- Job: ties a front post to a rear post in a dryer's welded frame. Each side has one at the floor, one at mid-height and one under the bed plate.
- Between the posts' facing sides: 717.5 mm. The posts are 30 mm square.
- Across, from the cabinet's middle: an electrics tray ends at 207 mm and the side panel's inner face is at 241.5. Foam tape on that panel, 4.5 mm thick, needs a flat face 3 mm away to press on.
- Worst twist, on one mid-height rail: a vessel on its shelf, about 6 kg, hangs from the underside. Its axis is 113 mm from the front post and 123 mm inboard of the rail's middle.
- Floor and bed plates lie against the lower and upper rails. A heavy chamber and a leaning operator put up to 450 N on an upper one.
- Needed: 240 a year, all alike.

The vessel hangs well to one side, so this rail is twisted as well as bent: 6 × 9.81 × 0.123 = 7.2 N·m. A closed tube takes that easily. With 30 × 30 × 2 mm walls the shear stress is 7200/(2 × 28² × 2) = 2.3 MPa. An open channel with the same walls would twist far more.

An upper rail bends under 450 N: at most 450 × 717.5/4 = 81 N·m, or 45 MPa on 1800 mm³. All six are alike, so there is one length to saw. The material is S235, which welds to posts and plates.

At 30 mm the rail is as wide as the posts. Its outer face then lies flush with theirs, 3 mm from the side panel, where it squeezes the foam tape and keeps the panel from drumming. Its inner face clears the tray by 1.5 mm.

Length is 717.5 mm, cut square. Welding closes both ends, and hot air trapped inside would blow out through the last of the seam. A 3 mm hole at mid-length lets it escape.

CAD program (CadQuery, mm):

```python
"""Side rail, drawn on end about its own axis: z = 0 is the end at the front post, and z runs to the rear post."""

import cadquery as cq

DEPTH = 816
SHEET = 1.5  # thickness of the cabinet's panels
OVERHANG = 9
REAR_Y = DEPTH - OVERHANG
BOX, BOX_WALL, BOX_R = 30, 2, 4
RIVET_HEAD, WELD_VENT = 1.5, 3
FRAME_FRONT = 25
FRAME_REAR = REAR_Y - 2 * SHEET - RIVET_HEAD
SIDE_RAIL_L = FRAME_REAR - FRAME_FRONT - 2 * BOX


def bar(size, radius):
    return cq.Workplane("XY").rect(size, size).extrude(SIDE_RAIL_L).edges("|Z").fillet(radius)


tube = bar(BOX, BOX_R).cut(bar(BOX - 2 * BOX_WALL, BOX_R - BOX_WALL))
vent = cq.Workplane("YZ", origin=(0, 0, SIDE_RAIL_L / 2)).circle(WELD_VENT / 2).extrude(BOX)

result = tube.cut(vent)
```
